- Ties a conveyor stand's tall leg to a short leg, so that the stand cannot rock along the belt.
- Both legs are upright square steel tubes, 40 × 40 × 2 mm. Measured along the belt from the inner roller, their axes stand at 345 and 1,050 mm.
- The tie's axis is level, 650 mm above the floor, in the plane of both legs. The short leg ends at 680 mm.
- Worst load: an operator leans along the belt. This bends the tie in the upright plane by 67 N m at the tall leg and 33 N m at the short one.
- The joints are permanent, and the stand is coated afterwards.
- 300 a year.

Between the legs' facing sides there are 1,050 - 345 - 40 = 665 mm, so the piece is a straight length of 665 mm with square ends.

I take the legs' own section, S235 tube of 40 × 40 × 2 mm. Its sides then lie flush with theirs, and equal walls weld well together. A section modulus of about 3.5 cm³ puts the worst bending at 67,000 / 3,500 = 19 MPa, far below the 235 MPa yield. A flat bar on edge could carry that too, but would be limp sideways.

The saw does all the shaping. There are no holes, since the weld holds both ends, and the ends close against the legs. Powder coating waits for the finished stand.

CAD program (FreeCAD, mm):

```python
"""Stretcher."""

import FreeCAD as App
import Part
from FreeCAD import Vector

CONVEYOR_L = 1200
SHORT_LEG_X = 345
STAND_X = CONVEYOR_L - 150

STAND_W = 40
WALL = 2
LENGTH = STAND_X - SHORT_LEG_X - STAND_W


def rounded_bar(w, h, r, length):
    bar = Part.makeBox(w, h, length, Vector(-w / 2, -h / 2, 0))
    corners = [e for e in bar.Edges if abs(e.CenterOfMass.z - length / 2) < 1e-3]
    return bar.makeFillet(r, corners)


def box_tube(w, h, wall, length):
    """A length of hollow section, standing on z = 0."""
    outer = rounded_bar(w, h, 2 * wall, length)
    inner = rounded_bar(w - 2 * wall, h - 2 * wall, wall, length)
    return outer.cut(inner)


result = box_tube(STAND_W, STAND_W, WALL, LENGTH)
Part.show(result)
```
